Two nested springs help a robot lift its arm. This part encloses them and pivots between two cheeks while a rod pulls out of its open end. Lengths run along the rod from the pivot axis.

- Cheeks 364 mm apart, with the part midway. Each carries a Ø40 pin with a roller bearing 40 x 68 x 38 mm, centred 158 mm from the rod's line.
- Springs and piston: Ø250, from 188 mm behind the pivot to 514 mm ahead.
- End cover: seats at 520 mm, with a Ø255.9 spigot 6 mm long and twelve M10 screws on Ø278.
- Four M10 x 1 service screws on Ø180 act on the piston through the closed end.
- A breather Ø90 sits in the middle of that end.
- Spring force on the cover: 25 kN with the rod fully in, up to 51 kN with it pulled out, cycling. The part swings 13° each way.
- Indoor plant, dust and splashes; 400 a year.

The bearings lie 139 to 177 mm from the centre line. A Ø350 barrel takes them in short bosses in its own flanks, not on long stalks, and the boss faces clear each cheek by 5 mm.

At 400 a year I cast it in ductile iron on a core. The core is held at both ends, through the mouth and the Ø90 vent. The barrel wall is 8 mm. The springs' 51 kN over π x 342 x 8 mm² is only 6 MPa, so pouring sets the wall, not strength.

Inside, the bearing bosses stop 132 mm from the centre, 7 mm clear of the outer spring. The mouth is bored to Ø256 for the cover. The lip there is 26 mm thick, which gives the twelve M10 screws 17 mm of thread; each carries 4.3 kN. The closed end is about 11 mm thick and is tapped for the four service screws. The bearing seats, mouth and front face are milled after casting.

Even with the rod fully in, the springs press on the cover with 25 kN. Its screws let go within 17 mm, and the springs would drive it on against the eye at the rod's end, 39 mm ahead, or right off if the rod has been taken out. Whoever undoes them could be killed. So the drawing calls for an etched stainless plate, 100 x 50 x 1 mm, on top of the barrel, 10 mm behind the cover's seat: "Loaded springs. Open only in a press." It is rolled to the barrel's curve and held by two round-head grooved pins, 3 x 6 mm, hammered in after painting. Their holes are 6 mm deep, so they stop short of the spring room.

CAD program (build123d, mm):

```python
"""Balancer can."""

import functools
import math
from typing import NamedTuple
from build123d import *

STOCK = 3  # machining stock on castings
LEAD = 0.8  # lead-in chamfer of seats and shaft ends
REAMING = 0.3  # left in a drilled hole
PLUG_D = 10
PLUG_PITCH = 1
METRIC = {3: (0.5, 3.4, 5.5, 2.5, 6.5), 4: (0.7, 4.5, 7, 3, 8), 5: (0.8, 5.5, 8.5, 4, 10), 6: (1, 6.6, 10, 5, 11), 8: (1.25, 9, 13, 6, 15),
          10: (1.5, 11, 16, 8, 18), 12: (1.75, 13.5, 18, 10, 20), 16: (2, 17.5, 24, 14, 26), 20: (2.5, 22, 30, 17, 33)}
WAYS = {"+X": ((1, 0, 0), (0, 1, 0)), "-X": ((-1, 0, 0), (0, -1, 0)), "+Y": ((0, 1, 0), (1, 0, 0)),
        "-Y": ((0, -1, 0), (1, 0, 0)), "+Z": ((0, 0, 1), (1, 0, 0)), "-Z": ((0, 0, -1), (1, 0, 0))}
CUT = Mode.SUBTRACT


def facing(way, x=0, y=0, z=0):
    """The plane through a point that looks that way."""
    return Plane((x, y, z), x_dir=WAYS[way][1], z_dir=WAYS[way][0])


def polar(radius, angle):
    return radius * math.cos(math.radians(angle)), radius * math.sin(math.radians(angle))


def ring(circle, count, first=0, without=()):
    """Spots on a bolt circle."""
    return [polar(circle / 2, first + 360 * k / count) for k in range(count) if k not in without]


def oblong(u0, u1, v0, v1, radius):
    return [(u0, v0, radius), (u1, v0, radius), (u1, v1, radius), (u0, v1, radius)]


def outline(points, inset=0.0):
    """A face through corners (u, v, radius), counter-clockwise. inset moves all sides in, or each by its own amount."""
    count = len(points)
    insets = inset if isinstance(inset, list) else [inset] * count
    spots = [Vector(p[0], p[1]) for p in points]
    runs = [(spots[(k + 1) % count] - spots[k]).normalized() for k in range(count)]
    arcs = []
    for k in range(count):
        a, b = runs[k - 1], runs[k]
        turn = math.atan2(a.cross(b).Z, a.dot(b))
        tip = spots[k] + (b * insets[k - 1] - a * insets[k]) / math.sin(turn)
        radius = max(points[k][2] - math.copysign(1, turn) * min(insets[k - 1], insets[k]), 1)
        leg = radius * math.tan(abs(turn) / 2)
        arcs.append((tip - a * leg, tip + (b - a).normalized() * (math.hypot(leg, radius) - radius), tip + b * leg))
    return Face(Wire([edge for k in range(count) for edge in (Edge.make_line(arcs[k - 1][2], arcs[k][0]), Edge.make_three_point_arc(*arcs[k]))]))


def slab(points, plane, *levels, edge=0):
    """An outline carried through levels (height, inset), which give it its draft; edge rounds the last one."""
    levels = [level if isinstance(level, tuple) else (level, 0) for level in levels]
    with BuildPart() as body:
        if len(levels) == 2 and levels[0][1] == levels[1][1]:
            extrude(plane.offset(levels[0][0]) * outline(points, levels[0][1]), amount=levels[1][0] - levels[0][0], dir=plane.z_dir)
        else:
            loft([plane.offset(height) * outline(points, inset) for height, inset in levels], ruled=True)
        if edge:
            fillet(body.edges().group_by(Axis(plane.origin, plane.z_dir))[-1 if levels[-1][0] > levels[0][0] else 0], edge)
    return body.part


def spun(points, plane=Plane.XY):
    """A section (radius, height, corner radius if any) revolved about the plane's normal."""
    with BuildPart() as body:
        with BuildSketch(Plane.XZ) as section:
            with BuildLine():
                Polyline(*[p[:2] for p in points], close=True)
            make_face()
            for p in points:
                if len(p) > 2:
                    fillet(section.vertices().sort_by_distance(p[:2])[0], p[2])
        revolve(axis=Axis.Z)
    return plane * body.part


def drum(plane, d, start, end, d_end=None):
    """A cylinder or cone along the plane's normal."""
    return spun([(0, start), (d / 2, start), ((d_end or d) / 2, end), (0, end)], plane)


class Seat(NamedTuple):
    """A milled round seat or face with its floor on a plane. rough: the hole that is already there; lead: its mouth is chamfered; spigot: left standing in it."""
    at: Plane
    d: float
    depth: float
    rough: float = 0
    lead: bool = True
    spigot: float = 0

    def solids(self):
        r, top = self.d / 2, self.depth
        if self.spigot:
            s = self.spigot / 2
            return [spun([(s, 0), (r, 0), (r, top + 0.5), (s - LEAD - 0.5, top + 0.5), (s, top - LEAD)], self.at)]
        mouth = [(r, top - LEAD), (r + LEAD + 0.5, top + 0.5), (0, top + 0.5)] if self.lead else [(r, top), (0, top)]
        return [spun([(0, 0), (r, 0), *mouth], self.at)]


class Holes(NamedTuple):
    """Like holes drilled into a plane. thread: tapped so deep, at that pitch; sink: a counterbore (d, height) that stands on the plane; flat: without a point."""
    at: Plane
    spots: list
    d: float
    depth: float
    thread: float = 0
    sink: tuple = ()
    reamed: bool = False
    pitch: float = 0
    flat: bool = False

    def drill(self):
        return round(self.d - self.pitch - REAMING * self.reamed, 1)

    def places(self, height=0):
        return [self.at.location * Pos(u, v, height) for u, v in self.spots]

    def solids(self):
        r = self.d / 2
        core = self.drill() / 2
        point = [(0, -self.depth - (0 if self.flat else 0.6 * core)), (core, -self.depth)]
        step = [(core, -self.thread), (r, -self.thread)] if self.thread else [(r, -self.depth)] * self.reamed
        mouth = [(self.sink[0] / 2, 0), (self.sink[0] / 2, self.sink[1]), (0, self.sink[1])] if self.sink else [(0, 0)]
        hole = spun([*point, *step, (r, 0), *mouth])
        return [place * hole for place in self.places()]


def faced(at, d, rough=0):
    return Seat(at, d, STOCK, rough, False)


def tapped(at, spots, m, thread, fine=0):
    pitch = fine or METRIC[m][0]
    return Holes(at, spots, m, thread + 2.5 * pitch, thread, pitch=pitch)


def port(at, spots, depth, thread=12):
    """Holes tapped M10 x 1, here for the service screws through the closed end."""
    return Holes(at, spots, PLUG_D, depth, thread, pitch=PLUG_PITCH)


def machine(cuts):
    """Takes seats, flats and holes out of the piece that is being built."""
    for drilled in (False, True):
        if solids := [solid for cut in cuts.values() if isinstance(cut, Holes) == drilled for solid in cut.solids()]:
            add(solids, mode=CUT)


CAN_D, CAN_BACK, CAN_FRONT, CAN_WALL = 350, -205, 520, 8
TRUNNION_FACE = 177
CAN_PAD, CAN_PAD_RISE = oblong(425, CAN_FRONT - 1, -96, 96, 10), [(142, 0), (CAN_D / 2 + 1, [6, 1.5, 6, 36])]


@functools.cache
def can_skin():
    with BuildPart() as skin:
        add(spun([(0, CAN_BACK), (60, CAN_BACK), (CAN_D / 2, CAN_BACK + 5, 32), (CAN_D / 2, CAN_FRONT + STOCK), (0, CAN_FRONT + STOCK)], facing("+X")))
        for way in ("+Y", "-Y"):
            add(drum(facing(way), 104, 160, TRUNNION_FACE, 96))
            add(slab(CAN_PAD, facing(way), *CAN_PAD_RISE))
    return skin.part


PIVOT_BEARING = (40, 68, 38)


def cored(skin, rooms):
    """Starts a casting: its outer body less its rooms."""
    add(skin)
    for room in rooms:
        add(room, mode=CUT)


CAN_MOUTH, CAN_VENT, CAN_LIP = 256, 90, 26
PIVOT_D, PIVOT_SEAT_D, PIVOT_WIDTH = PIVOT_BEARING
PIVOT_FLOORS = {side: facing(way).offset(TRUNNION_FACE - PIVOT_WIDTH) for side, way in (("near", "-Y"), ("far", "+Y"))}
CAN_CUTS = {
    "front face": faced(facing("+X", CAN_FRONT), CAN_D + 4, CAN_MOUTH - 6),
    "mouth": Seat(facing("+X", CAN_FRONT - 27), CAN_MOUTH, 27, CAN_MOUTH - 6),
    "cover screws": tapped(facing("+X", CAN_FRONT), ring(278, 12, 15), 10, 17),
    "jack holes": port(facing("-X", CAN_BACK), ring(180, 4, 45), 19, 16),
    "warning plate pins": Holes(facing("+Z", CAN_FRONT - 60, 0, CAN_D / 2 + 0.5), [(44, 0), (-44, 0)], 3, 6.5),  # the plate, 100 x 50, goes on after painting
    **{f"{side} bearing seat": Seat(floor, PIVOT_SEAT_D, PIVOT_WIDTH) for side, floor in PIVOT_FLOORS.items()},
    **{f"{side} bearing relief": Seat(floor.offset(-1), 56, 1, 0, False) for side, floor in PIVOT_FLOORS.items()},
}


@functools.cache
def can_rooms():
    r, mouth = CAN_D / 2 - CAN_WALL, CAN_MOUTH / 2 - STOCK
    with BuildPart() as room:
        add(spun([(0, CAN_BACK - 5), (CAN_VENT / 2, CAN_BACK - 5), (CAN_VENT / 2, CAN_BACK + 12), (70, CAN_BACK + 12), (r, CAN_BACK + 15, 25), (r, CAN_FRONT - 34, 8), (150, CAN_FRONT - CAN_LIP),
                  (mouth, CAN_FRONT - CAN_LIP), (mouth, CAN_FRONT + 8), (0, CAN_FRONT + 8)], facing("+X")))
        for way in ("+Y", "-Y"):
            add(drum(facing(way), 94, TRUNNION_FACE - PIVOT_WIDTH - 7, TRUNNION_FACE, 124), mode=CUT)
    return [room.part]


with BuildPart() as can:
    cored(can_skin(), can_rooms())
    machine(CAN_CUTS)

result = can.part
```
